- Pad between the back of a child's part-hand and the roof of a hard palm socket.
- Needed: 50 a year, in different sizes.
- Socket: 49 mm wide inside at the wrist end. Its roof is 22.5 mm above the rim at 9 mm from the wrist axis and rises about 5° toward the fingers; the corners between roof and sides are well rounded.
- A 2.5 mm hole in the middle of the roof, 39.7 mm from the wrist axis, stays open.
- Each side of the socket has a 1.6 mm hole, 17 mm from the wrist axis and 19 mm above the rim.
- The hand is 26 mm thick at the heel. The padding below it lies 9 mm under the rim, so about 5.5 mm are free above.
- Load: 1 kg on the fingers, 96 mm from the wrist, presses the roof on the back of the hand with about 43 N, centred some 22 mm from the wrist.
- Against bare skin, with sweat.

Foam 3 mm thick pads the roof and leaves the hand a little room to slide in. It is cut from self-adhesive sheet as a plain oblong, so a new size needs only a new outline.

The pad starts 9 mm from the wrist axis, at the socket's mouth, and is 27 mm long. That centres it on the load and ends it short of the hole in the roof. Its middle is flat for 22 mm, and 43 N on 22 × 27 mm is 0.07 N/mm². Soft open-cell foam would go flat under that and soak up sweat, so the sheet must be closed-cell: polyethylene foam of about 45 kg/m³ gives by roughly a third. The skin's small vessels close at about 0.004 N/mm², so the full kilogram is for short lifts only, and the hand is looked over for red marks afterwards.

The two sides roll down through 55° at 15 mm radius, so the hand's edges meet foam in the rounded corners too. They cover the two side holes; where these are to stay open, the foam is pierced through them from outside once it is stuck down. The socket widens by only about 5 mm over this length, so the section stays the same from end to end.

The part in build123d (millimetres):

```python
"""Palm liner. Self-adhesive foam under the palm's roof, from the wrist edge along -x."""

from build123d import *

LINER_T = 3
PALM_LINER_LENGTH, PALM_LINER_FLAT, PALM_LINER_R, PALM_LINER_WRAP = 27, 22, 15, 55


def liner_section(flat, radius, wrap):
    """A flat middle and two rolled sides; the origin is on top."""
    with BuildSketch() as profile:
        with BuildLine():
            outside, inside = (CenterArc((flat / 2, -radius), r, 90, -wrap) for r in (radius, radius - LINER_T))
            Line(outside @ 1, inside @ 1)
            Polyline(outside @ 0, (0, 0), (0, -LINER_T), inside @ 0)
        make_face()
        mirror(about=Plane.YZ)
    return profile.sketch


with BuildPart() as pad:
    with BuildSketch(Plane.YZ):
        add(liner_section(PALM_LINER_FLAT, PALM_LINER_R, PALM_LINER_WRAP))
    extrude(amount=-PALM_LINER_LENGTH)

result = pad.part
```
